Right half of a hand-built toy insect's body; 100,000 a year. Datum: middle axle at the seam; x tailward, y up, depth rightward, mm.

- Turning 2 mm axles: x −16, 0, 16; y 0. Leg hubs start at depth 10.5.
- Turning 2 mm output shaft: (−8, 5.4), ends at depth 5.4. Its 15.25 wheels start 0.1 left of the seam.
- Fixed 2 mm shaft: (−14.3, 12.1), ends at 7.9. Its 15.2 gear starts at 3.1.
- Idler pin, 2 mm: (8, 5.4), ends at 8.3.
- Motor, 6 × 12: on the seam, 9.4 from the fixed shaft, 35° above forward.
- Its two 0.5 leads: along the seam from the motor's rear, over the gears, below the wing's hinge and out at the neck.
- Wing pin, 2.6: (−10.1, 24.6), depth 5 to 8. Notches at the wing's left end, radius 2.4 to 2.65, must hold 1 mN m. The wing rests 13.5° tail-down and opens by 130°, to a stop on the head.
- Eye cup, 18 wide, 3.1 socket: (−26.4, 27.4), back at 5.
- Feeler plate, 6.1 × 4.1 × 1.2: below (−29.3, 32.7).
- Left shell: 1.4 pegs at (−27.3, 3.7), (9, −2), (19.9, 10.6); socket at (−18.5, 27.8).

The inner gears and the motor go in from the seam, so an ABS moulding that draws that way can carry all the seats in one piece, with 1.2 mm walls.

The axle bores are 2.08 mm. Only their last 2.8 mm, next to the legs, is straight; the rest is drafted. A pocket of 7.85 mm radius surrounds the first wheel on the output shaft and opens toward the neighbouring gear. The output boss is cored from outside, which avoids a thick lump.

Ribs pinch the motor at 5.9 mm. Three sockets have five crush ribs each, so the pegs hold without glue, and one peg faces the other way at the head.

The wing's notches are at its far end. That suits a finger from this shell's cheek: 10.1 mm long, 3.2 wide and 1.1 thick at the tip. It bends 0.29 mm over a crest, at about 1% strain. A shorter finger would strain more: at half the length, four times as much.

CAD program (build123d, mm):

```python
"""Right shell. It is drawn with depth along +z and mirrored at the end: in the result z points left, and depth is -z."""

from functools import cache
from math import cos, hypot, radians, sin, tan
from build123d import *

ON_BASE = (Align.CENTER, Align.CENTER, Align.MIN)


def polar(centre, radius, angle):
    return centre[0] + radius * cos(radians(angle)), centre[1] + radius * sin(radians(angle))


AXLE_PITCH, GEAR_RISE = 16, 5.4
FRONT, MIDDLE, REAR = (-AXLE_PITCH, 0), (0, 0), (AXLE_PITCH, 0)
OUTPUT, IDLER = (-AXLE_PITCH / 2, GEAR_RISE), (AXLE_PITCH / 2, GEAR_RISE)
INNER_CENTRES, INNER_ANGLE, MOTOR_ANGLE = 9.2, 133, 145
UPPER = polar(OUTPUT, INNER_CENTRES, INNER_ANGLE)  # the short shaft, which the motor's axis meets
HINGE, EYE = (-10.1, 24.6), (-26.4, 27.4)
DRAFT = 0.75
RIB_DRAFT = 0.6
STEEP_DRAFT = 1.5
LEAD_IN, EDGE = 0.2, 0.3
PLAY = 0.15  # end play of a gear, and room beside a rib
CRUSH = 0.2
CRUSH_RIBS, RIB_ROOM = 5, 0.1  # their number, and the play between them
JOURNAL = 2.8  # the straight part of a deep hole; the rest is drafted
SHAFT_D = 2
SHORT_SHAFT_END, OUTPUT_SHAFT_END = -7.9, -5.4  # their right ends
BEARING_BORE = SHAFT_D + 0.08
SEAT_BORE = SHAFT_D + 0.05  # the short shaft lies in two blind seats, which shut it in
HALF_WIDTH, WALL = 10.2, 1.2
FLANK_STEP, FLANK_LEDGE = 0.3, 0.2  # the flat flank stands a little proud of the head
HEAD_SWEEP = 69  # degrees of an ellipse between seam and flank
HEAD_ROWS = [  # a point of the seam, and where its section meets the flank: from the back over the nose to the tail
    ((2, 21), (2, 19.2)),
    ((-5, 24), (-5, 19)),
    ((-12.2, 28), (-12.5, 20.2)),
    ((-19.6, 31.8), (-19, 21.5)),
    ((-26, 33.2), (-23.8, 24)),
    ((-31.1, 32.1), (-26.4, 23.8)),
    ((-34.4, 29.4), (-27.8, 22.3)),
    ((-36.8, 24.6), (-28.6, 19.7)),
    ((-37.5, 19.2), (-28.9, 16.4)),
    ((-36.6, 12.4), (-28.4, 10.8)),
    ((-34.4, 6.9), (-27.4, 6.3)),
    ((-28.2, -1.2), (-24.1, -0.7)),
    ((-19.9, -5.6), (-18.8, -4.6)),
    ((-13.8, -6.8), (-13.6, -5.7)),
    ((-8, -6.9), (-8, -5.6)),
    ((4, -6.1), (4, -4.8)),
    ((16, -5.2), (16, -4)),
    ((27, -4.4), (27, -3.2)),
]
SEAM, FLANK = zip(*HEAD_ROWS)
FLANK_FIRST = 6  # the row at which the flank's edge comes out from under the eye
CREASE = [(25, 18), (-5, 18.9), (-27, 22.8)]  # the flank's upper edge, from behind the neck to the eye
BELLY_END, TAIL_FOOT, TAIL_TOP, NECK_FOOT = (10, -6.3), (19.4, -5.1), (24.3, 13.3), (-6.1, 18.8)
TAIL_FOOT_R, TAIL_TOP_R, FLANK_BLEND = 4, 3.3, 0.5  # the flank is blended into tail, back and neck
CHEEK = [(-8.6, 25.2), (-12.8, 26.3)]  # carries the hinge lug
SHELF = [(-6.7, 20.3), (-13, 21.5)]  # floor of the notch between the cheeks
FAR = 45  # beyond the shell
NOTCH_HALF, LUG_D, LUG_TAPER, LUG_END, LUG_BORE, LUG_EDGE = 5.2, 4.7, 3.5, 10.3, 2.1, 0.6
SEAT_FLOOR, SEAT_PLAY, EYE_PEG_D, EYE_PEG_LENGTH, EYE_PEG_CORE = 5, 0.2, 3.1, 3, 1.2
SLOT_AT, SLOT_TILT, SLOT_WIDTH, SLOT_HALF = (-29.3, 32.7), 17, 1.2, 2.2  # for the antenna
RIB, THIN_RIB, RIB_ROOT = 1.2, 1.15, HALF_WIDTH - WALL / 2
PROUD = 2  # the right shell's bosses and gear pocket reach into the left shell
BOSS_D = 4.7
OUTPUT_BOSS_D = 6.4
OUTPUT_CORING_D = 4.4
OUTPUT_CORING_DEPTH = 3.5
POCKET_R, POCKET_WALL, POCKET_FROM, POCKET_TO = 7.85, 1.3, -168, 62
PEG_BOSS_D, PEG_D, PEG_LENGTH, PEG_DEPTH = 3.7, 1.4, 2.8, 3
PEGS = [((-27.3, 3.7), 222), ((9, -2), 274), ((19.9, 10.6), 32)]  # chin, belly and tail: place, and the way to the wall
HEAD_PEG = ((-18.5, 27.8), 63)
DECK_TAB = [(7, 14.5), (7.4, 17)]
CRADLE_TOP, CRADLE_SADDLES, CRADLE_PINCH = 0.9, (12.3, 18.5), 0.1  # the saddles pinch the motor's can
CHANNEL_LOW, CHANNEL_HIGH = [(-17, 20.8), (-20.6, 20.8)], [(-13.7, 23.6), (-19.3, 23.6), (-24.5, 27.1)]
LEAD_NOTCH_FLOOR = 19
LEAD_NOTCH_HALF = 1.2
HATCH = [(-14.6, 19), (-8.6, 19), (-7.8, 22.7), (-14.6, 22.7)]  # opens the shelf for the wing's click spring, and for the leads below it
MOTOR_D = 6
MOTOR_LENGTH = 12
MOTOR_FACE = 9.4
MOTOR_PINION = (0.4, 6, 0.3, 3.4, 1.65)  # module, teeth, profile shift, tip and root diameter
CROWN_BOSS = -3.2
FIRST_COMPOUND = 0.1
STEM_PLAY = 0.1
TAIL_PIN_D = 2
TAIL_PIN_BOSS = -5.3
CUP_D = 18
CUP_BACK_D = 8
CUP_BOWL_R = (CUP_D - CUP_BACK_D) / 2
WING_TOP = 1
PIN_D = 2.6
PIN_END = 8
PIN_PLAY = 0.1
WING_OPEN = 130  # the wing's front rim then lies on a land of the head, 4.8 from the hinge
NOTCH_ROOT_R = 2.4
CLICK_WIDTH, CLICK_THICK, CLICK_TOP, CLICK_PRELOAD = 3.2, 1.1, 2.75, 0.04  # its top lies so far under the hinge
PLATE_LENGTH, PLATE_WIDTH, PLATE_THICK, PLATE_DEPTH, PLATE_PLAY = 6.1, 4.1, 1.2, 1.8, 0.1
LOOP_ROOM = 0.7
WING_DROOP = 13.5


def inward(points, distance):
    """An anticlockwise row of points, moved inward."""
    ways = [(Vector(b) - Vector(a)).normalized() for a, b in zip(points, points[1:])]
    ways = [(before + after).normalized() for before, after in zip(ways[:1] + ways, ways + ways[-1:])]
    return [(x - way.Y * distance, y + way.X * distance) for (x, y), way in zip(points, ways)]


def fair(points, first=0):
    """A spline through one point for each of HEAD_ROWS, spaced as along the seam so that all sections run alike."""
    steps = [hypot(b[0] - a[0], b[1] - a[1]) for a, b in zip(SEAM, SEAM[1:])]
    return Edge.make_spline([Vector(p) for p in points[first:]], parameters=[sum(steps[:k]) for k in range(first, len(points))])


def bore(diameter, start, end, at=(0, 0), straight=None, lead=LEAD_IN):
    """A hole along z with a lead-in at start. If straight is given, it is drafted up to that length before its end."""
    way, radius = 1 if end > start else -1, diameter / 2
    drafted = abs(end - start) - straight if straight else 0
    mouth = radius + drafted * tan(radians(DRAFT))
    knee = [(radius, start + way * drafted)] if drafted else []
    with BuildPart() as hole:
        with BuildSketch(Plane.XZ):
            Polygon((0, start), (mouth + lead, start), (mouth, start + way * lead), *knee, (radius, end), (0, end), align=None)
        revolve(axis=Axis.Z)
    return Pos(at) * hole.part


@cache
def socket_section(peg_d, crush=CRUSH):
    """Sharp ribs that a round peg crushes to fit, with room between them; one lies toward -y."""
    with BuildSketch() as section:
        RegularPolygon((peg_d + RIB_ROOM) / 2, 2 * CRUSH_RIBS, major_radius=False)
        with PolarLocations((peg_d + crush) / 2, CRUSH_RIBS, -90):
            RegularPolygon(crush, 4, mode=Mode.SUBTRACT)
    return section.sketch


def socket(peg_d, start, end, at=(0, 0), crush=CRUSH):
    """A hole with crush ribs along z, and a lead-in at start."""
    with BuildPart() as hole:
        with BuildSketch(Plane.XY.offset(start)):
            with Locations(at):
                add(socket_section(peg_d, crush))
        extrude(amount=end - start)
        add(bore(peg_d - crush - RIB_ROOM, start, end, at, lead=LEAD_IN + crush / 2))
    return hole.part


SLOT_PLACE = Pos(SLOT_AT) * Rot(0, 0, SLOT_TILT)
CLICK_PLACE = Pos(HINGE) * Rot(0, 0, -WING_DROOP)
MOTOR_PLACE = Pos(UPPER) * Rot(0, 0, MOTOR_ANGLE) * Pos(MOTOR_FACE) * Rot(0, 90, 0)  # its front face; z toward its rear


def on_motor(along, across=0):
    """A point beside the motor's axis."""
    return polar(polar(UPPER, along, MOTOR_ANGLE), across, MOTOR_ANGLE - 90)


@cache
def head(inset):
    """Head and belly, lofted from the seam to the flank, inset below the skin."""
    top = HALF_WIDTH - (inset or FLANK_STEP)
    seam, flank = inward(SEAM, inset), inward(FLANK, inset + FLANK_LEDGE)
    sweep, sections = radians(HEAD_SWEEP), 8
    with BuildPart() as part:
        for turn in (sweep * k / sections for k in range(sections + 1)):
            rise, share = sin(turn) / sin(sweep), (1 - cos(turn)) / (1 - cos(sweep))
            row = [(a[0] + (b[0] - a[0]) * share, a[1] + (b[1] - a[1]) * share) for a, b in zip(seam, flank)]
            row = inward(row, top * (rise - share) * tan(radians(DRAFT)))
            with BuildSketch(Plane.XY.offset(top * rise)):
                with BuildLine():
                    add(fair(row))
                    Polyline(row[-1], (FAR, FAR / 2), row[0])
                make_face()
        loft()
    return part.part


def trunk(neck, inset):
    """What the tail, the back and the neck leave of the head's loft."""
    with BuildPart() as part:
        with BuildSketch() as side:
            Polygon((-FAR, -FAR), (BELLY_END[0], -FAR), BELLY_END, TAIL_FOOT, TAIL_TOP, NECK_FOOT, *neck, (neck[-1][0], FAR), (-FAR, FAR), align=None)
            fillet(side.vertices().sort_by_distance(TAIL_FOOT)[0], TAIL_FOOT_R)
            fillet(side.vertices().sort_by_distance(TAIL_TOP)[0], TAIL_TOP_R)
            if inset:
                offset(amount=-inset, kind=Kind.INTERSECTION)
        extrude(amount=HALF_WIDTH, taper=DRAFT)
        if not inset:
            fillet(part.faces().sort_by(Axis.Z)[-1].edges(), FLANK_BLEND)
    return part.part


def eye_seat(inset):
    """The hollow of the head in which an eye cup lies."""
    flat, bowl = CUP_BACK_D / 2 + SEAT_PLAY, CUP_BOWL_R + inset
    with BuildPart() as part:
        with BuildSketch(Plane.XZ) as section:
            with Locations((0, SEAT_FLOOR - inset)):
                Rectangle(flat + bowl, 2 * bowl, align=Align.MIN)
            fillet(section.vertices().group_by(Axis.X)[-1].sort_by(Axis.Y)[0], bowl)
        revolve(axis=Axis.Z)
    return Pos(EYE) * part.part


@cache
def hollow(inset):
    """The room inside a half shell, inset below the skin."""
    with BuildPart() as part:
        add(head(inset))
        add(trunk(SHELF, inset), mode=Mode.INTERSECT)
        add(eye_seat(inset), mode=Mode.SUBTRACT)
    return part.part


@cache
def half_shell():
    """The skin with its flank, hinge lug, eye seat and eye peg, hollowed."""
    with BuildPart() as part:
        add(head(0))
        with BuildSketch(Plane.XY.offset(HALF_WIDTH)):
            with BuildLine():
                add(fair(FLANK, FLANK_FIRST))
                Polyline(FLANK[-1], *CREASE, FLANK[FLANK_FIRST])
            make_face()
        extrude(amount=-WALL - FLANK_STEP)
        add(trunk(CHEEK, 0), mode=Mode.INTERSECT)
        add(eye_seat(0), mode=Mode.SUBTRACT)
        with BuildSketch(Plane.XY.offset(NOTCH_HALF - PLAY)):
            with Locations(HINGE):
                Circle(LUG_D / 2)
        extrude(amount=LUG_END - NOTCH_HALF + PLAY, taper=LUG_TAPER)
        fillet(part.faces().sort_by(Axis.Z)[-1].edges(), LUG_EDGE)
        with Locations((*EYE, SEAT_FLOOR)):
            Cylinder(EYE_PEG_D / 2, EYE_PEG_LENGTH, align=ON_BASE)
        chamfer(part.faces(Select.LAST).sort_by(Axis.Z)[-1].edges(), EDGE)
        add(bore(EYE_PEG_CORE, SEAT_FLOOR + EYE_PEG_LENGTH, SEAT_FLOOR, EYE, lead=LEAD_IN / 2), mode=Mode.SUBTRACT)
        add(hollow(WALL), mode=Mode.SUBTRACT)
    return part.part


@cache
def openings():
    """Cut from the seam: the notch for the wing's hinge bar with its stop, the hatch, the way out for the leads, and the antenna's slot."""
    rear, front = SHELF
    behind, lean = (2 * rear[0] - front[0], 2 * rear[1] - front[1]), WING_OPEN - WING_DROOP
    rim = polar(HINGE, WING_TOP, lean + 90)  # on the top of the open wing
    land, beyond = polar(rim, (front[0] - rim[0]) / cos(radians(lean)), lean), polar(rim, 2 * LUG_D, lean)
    with BuildPart() as part:
        with BuildSketch():
            Polygon(front, behind, (behind[0], beyond[1]), beyond, land, align=None)
        extrude(amount=NOTCH_HALF, taper=DRAFT)
        with BuildSketch():
            Polygon(*HATCH, align=None)
        extrude(amount=NOTCH_HALF, taper=DRAFT)
        with Locations((HINGE[0], LEAD_NOTCH_FLOOR, 0)):
            Box(LUG_D, LUG_D / 2, LEAD_NOTCH_HALF, align=Align.MIN)
        with BuildSketch(Plane(SLOT_PLACE * Rot(90, 0, 0))):
            SlotOverall(2 * SLOT_HALF, SLOT_WIDTH, rotation=90)
            split(bisect_by=Plane.XZ, keep=Keep.BOTTOM)
        extrude(amount=PLATE_DEPTH + PLATE_THICK + LOOP_ROOM, both=True)
    return part.part


def rib(start, end, top, width=RIB):
    """A drafted rib with round ends, from the flank to the level top."""
    with BuildPart() as part:
        with BuildSketch(Plane.XY.offset(RIB_ROOT)):
            SlotCenterPoint((Vector(start) + Vector(end)) / 2, end, width)
        extrude(amount=top - RIB_ROOT, taper=RIB_DRAFT)
    return part.part


def boss(at, diameter, top):
    """A drafted boss from the flank to the level top."""
    with BuildPart() as part:
        with Locations((*at, top)):
            Cone(diameter / 2 - (RIB_ROOT - top) * tan(radians(DRAFT)), diameter / 2, RIB_ROOT - top, align=ON_BASE)
    return part.part


def peg_boss(at, way, top, width=PEG_BOSS_D):
    """A boss for a peg or its socket, joined to the wall beside it."""
    return rib(at, polar(at, PEG_BOSS_D + WALL, way), top, width)


def peg_coring(at):
    """Cores out the boss below a socket, down to the wall."""
    with BuildPart() as part:
        with Locations((*at, 0)):
            Cone(PEG_D / 2 - PLAY, PEG_D / 2 - PLAY - HALF_WIDTH * tan(radians(DRAFT)), HALF_WIDTH, align=ON_BASE)
        add(hollow(WALL), mode=Mode.INTERSECT)
    return part.part


def peg(at, start):
    """A peg that points from the level start into the other shell."""
    with BuildPart() as part:
        with Locations((*at, start - PEG_LENGTH)):
            Cylinder(PEG_D / 2, PEG_LENGTH, align=ON_BASE)
        chamfer(part.faces().sort_by(Axis.Z)[0].edges(), LEAD_IN)
    return part.part


def lug_hole():
    """The open end of a hinge lug, and the bearing of the wing's pin behind it."""
    return bore(LUG_BORE, LUG_END, PIN_END, HINGE, lead=LEAD_IN / 2) + bore(PIN_D + PIN_PLAY, NOTCH_HALF, PIN_END + 2 * PLAY, HINGE)


def click_spring():
    """A ridged finger from the cheek across the notch. It is drafted, and its ridge falls away at the tip as a lead-in."""
    ridge, tip = NOTCH_ROOT_R - CLICK_PRELOAD, 2 * PLAY - NOTCH_HALF
    root_draft = (NOTCH_HALF - tip) * tan(radians(RIB_DRAFT))
    with BuildPart() as finger:
        for level, grown, sunk in ((NOTCH_HALF, root_draft, 0), (tip + EDGE, 0, 0), (tip, -LEAD_IN / 4, LEAD_IN / 2)):
            half, top, bottom, nose = CLICK_WIDTH / 2 + grown, CLICK_TOP - grown, CLICK_TOP + CLICK_THICK + grown, ridge - grown + sunk
            side = [(half, -bottom), (half, -top), (top - nose, -top)]
            with BuildSketch(Plane(CLICK_PLACE).offset(level)):
                Polygon(*side, (0, -nose), *((-x, y) for x, y in reversed(side)), align=None)
        loft(ruled=True)
    return finger.part


def pocket():
    """The room in which the wheels on the output shaft turn."""
    with BuildPart() as part:
        with Locations((*OUTPUT, -PROUD)):
            Cone(POCKET_R + (PROUD + HALF_WIDTH) * tan(radians(DRAFT)), POCKET_R, PROUD + HALF_WIDTH, align=ON_BASE)
    return part.part


def output_coring():
    """Cores out the foot of the right shell's output boss from outside."""
    with BuildPart() as part:
        with BuildSketch(Plane.XY.offset(HALF_WIDTH)):
            with Locations(OUTPUT):
                Circle(OUTPUT_CORING_D / 2)
        extrude(amount=-OUTPUT_CORING_DEPTH, taper=STEEP_DRAFT)
    return part.part


@cache
def head_ribs():
    """The motor's cradle, the channel for its leads and the seat of the antenna plate: alike in both shells."""
    side, front, rear = (MOTOR_D + RIB) / 2 + PLAY, MOTOR_FACE - RIB / 2, MOTOR_FACE + MOTOR_LENGTH + RIB / 2
    with BuildPart() as part:
        for across in (-side, side):
            add(rib(on_motor(front, across), on_motor(rear + MOTOR_D, across), CRADLE_TOP))
        for along in (front, *CRADLE_SADDLES, rear):
            add(rib(on_motor(along, -side), on_motor(along, side), CRADLE_TOP, THIN_RIB))
        add([rib(*CHANNEL_LOW, 0), rib(*CHANNEL_HIGH[:2], 0)])
        add(rib(*CHANNEL_HIGH[1:], 0, THIN_RIB))
        with BuildSketch(Plane(SLOT_PLACE).offset(CRADLE_TOP)):
            Rectangle(PLATE_WIDTH + 2 * RIB, PLATE_DEPTH + PLATE_THICK + LOOP_ROOM + RIB, align=(Align.CENTER, Align.MAX))
        extrude(amount=SEAT_FLOOR - CRADLE_TOP)
        with Locations(SLOT_PLACE * Pos(0, -PLATE_DEPTH - PLATE_THICK / 2)):
            Box(*(size + 2 * PLATE_PLAY for size in (PLATE_WIDTH, PLATE_THICK, PLATE_LENGTH)), mode=Mode.SUBTRACT)
        with Locations(MOTOR_PLACE * Pos(Z=PLAY)):
            Cylinder((MOTOR_D - CRADLE_PINCH) / 2, MOTOR_LENGTH - 2 * PLAY, align=ON_BASE, mode=Mode.SUBTRACT)
            Cylinder(MOTOR_PINION[3] / 2 + 2 * PLAY, 4 * RIB, mode=Mode.SUBTRACT)
    return part.part


upper_boss, output_boss, pocket_wall = -CROWN_BOSS, PLAY - FIRST_COMPOUND, POCKET_R + POCKET_WALL * 0.7
with BuildPart() as ribs:
    add(head_ribs())
    add([peg_boss(at, way, 0) for at, way in (*PEGS, HEAD_PEG)])
    add(rib(polar(OUTPUT, pocket_wall, POCKET_TO - 5), (NECK_FOOT[0] + RIB, NECK_FOOT[1]), 0))
    add(rib(polar(OUTPUT, pocket_wall, -90), polar(OUTPUT, 2 * POCKET_R, -90), 0))
    add(rib(*DECK_TAB, 0))
    add(hollow(WALL / 2), mode=Mode.INTERSECT)
with BuildPart() as bosses:
    add(boss(OUTPUT, 2 * (POCKET_R + POCKET_WALL), -PROUD))
    with BuildSketch(Plane.XY.offset(HALF_WIDTH)):  # the pocket is open toward the crown gear
        Polygon(OUTPUT, *(polar(OUTPUT, 3 * POCKET_R, way) for way in (POCKET_TO, INNER_ANGLE, POCKET_FROM)), align=None)
    extrude(amount=-2 * HALF_WIDTH, taper=-DRAFT, mode=Mode.SUBTRACT)
    add([boss(at, BOSS_D, -PROUD) for at in (FRONT, MIDDLE, REAR)])
    add(pocket(), mode=Mode.SUBTRACT)
    add(boss(OUTPUT, OUTPUT_BOSS_D, output_boss))
    with Locations((*UPPER, 0)):  # the output boss is cut back round the crown gear
        Cylinder(POCKET_R, upper_boss + 2 * PLAY, align=ON_BASE, mode=Mode.SUBTRACT)
    add([boss(UPPER, BOSS_D, upper_boss), boss(IDLER, BOSS_D, -TAIL_PIN_BOSS)])
    with Locations([(*at, -PROUD) for at, _ in PEGS]):
        Cylinder(PEG_BOSS_D / 2 - PLAY, PROUD, align=ON_BASE)
with BuildPart() as shell:
    add(half_shell())
    add(ribs.part)
    add(bosses.part)
    add(peg(HEAD_PEG[0], 0))
    add(openings(), mode=Mode.SUBTRACT)
    add(click_spring())
    add([
        output_coring(),
        *(bore(BEARING_BORE, -PROUD, HALF_WIDTH, at, JOURNAL, LEAD_IN / 4) for at in (FRONT, MIDDLE, REAR)),
        bore(BEARING_BORE, output_boss, 2 * PLAY - OUTPUT_SHAFT_END, OUTPUT, JOURNAL, LEAD_IN / 2),
        bore(SEAT_BORE, upper_boss, PLAY - SHORT_SHAFT_END, UPPER),
        *(socket(PEG_D, -PROUD, PEG_DEPTH - PROUD, at) + peg_coring(at) for at, _ in PEGS),
        bore(TAIL_PIN_D + STEM_PLAY, -TAIL_PIN_BOSS, HALF_WIDTH - WALL, IDLER, lead=2 * LEAD_IN),
        lug_hole(),
    ], mode=Mode.SUBTRACT)
    mirror(about=Plane.XY, mode=Mode.REPLACE)

result = shell.part
```
